- Locates a row of tape feeders that operators push in and pull out by hand all day.
- There are 34 places at 14 mm pitch, symmetrical about x = 0. Heights are from the base that the feeders slide on.
- Each feeder has two pins 4 mm long, made for 6.5 mm holes, at z = 20 and 72, and stops with its flat end against this part.
- Between the pins, centred at z = 46, a socket 6.4 mm wide and 31.4 mm high comes through from behind. It stands 4.5 mm out of the mounting face.
- The mounting face is an upright plate 500 mm wide. M4 screws come through it from behind at z = 9, x = 0, ±112 and ±224, and stand out 4 mm.
- The base carries the feeders' weight.
- 400 a year.

Constant plugging would wear pin holes in aluminium, so this is 304 stainless. At 5 mm it is just thicker than the sockets and screw tips that come from behind. Both end below its front face, and the feeders meet a plain surface.

The 492 x 80 mm outline and the 34 slots, 7 x 32 mm, are laser-cut. The slots leave 0.3 mm round each socket, and 7 mm of steel between neighbours. The 68 pin holes set the position of every feeder, so they are drilled and reamed to 6.5 mm instead of being left as cut. Five M4 threads lie midway between places, nearly 8 mm clear of the nearest pin holes.

CAD program (FreeCAD, mm):

```python
"""Feeder comb."""

import FreeCAD as App
import Part
from FreeCAD import Vector

PITCH = {2: 0.4, 2.5: 0.45, 3: 0.5, 4: 0.7, 5: 0.8, 6: 1, 8: 1.25, 20: 2.5}  # ISO 261, coarse


def row(count, pitch, mid=0):
    return [mid + (k - (count - 1) / 2) * pitch for k in range(count)]


def grid(first, second):
    return [(a, b) for a in first for b in second]


NOZZLE_PITCH = 21
BANK = (500, 190, 25)
SLOTS = 34
SLOT_PITCH = 2 * NOZZLE_PITCH / 3
SLOT_X = row(SLOTS, SLOT_PITCH)
UPRIGHT, COMB = (500, 12, 133), (492, 5, 80)
COMB_PIN, COMB_PIN_Z, COMB_SLOT, COMB_SLOT_Z = 6.5, (20, 72), (7, 32), 46
SCREW_D, SCREW_LENGTH = 4, 16
COMB_SCREWS = [Vector(x, BANK[1] + UPRIGHT[1], z) for x, z in grid(row(5, 8 * SLOT_PITCH), [BANK[2] + 9])]  # from behind: the feeders butt against a plain face
INWARD = Vector(0, -1, 0)


def slot(x, z, width, height):
    """An upright round-ended slot through the comb, centred on x and z."""
    r = width / 2
    h = height / 2 - r
    a, b = Vector(x + r, 0, z - h), Vector(x + r, 0, z + h)
    c, d = Vector(x - r, 0, z + h), Vector(x - r, 0, z - h)
    outline = Part.Wire([
        Part.LineSegment(a, b).toShape(),
        Part.Arc(b, Vector(x, 0, z + h + r), c).toShape(),
        Part.LineSegment(c, d).toShape(),
        Part.Arc(d, Vector(x, 0, z - h - r), a).toShape(),
    ])
    return Part.Face(outline).extrude(INWARD * COMB[1])


def tap(places, d, length, at):
    """Tapped holes for these screws, four pitches past their tips."""
    return [Part.makeCylinder(d / 2, length + 4 * PITCH[d], p - at, INWARD) for p in places]


comb = Part.makeBox(*COMB, Vector(-COMB[0] / 2, -COMB[1], 0))
pins = [Part.makeCylinder(COMB_PIN / 2, COMB[1], Vector(x, 0, z), INWARD) for x, z in grid(SLOT_X, COMB_PIN_Z)]
slots = [slot(x, COMB_SLOT_Z, *COMB_SLOT) for x in SLOT_X]
taps = tap(COMB_SCREWS, SCREW_D, SCREW_LENGTH, Vector(0, BANK[1], BANK[2]))
comb = comb.cut(pins + slots + taps)

result = comb
Part.show(result)
```
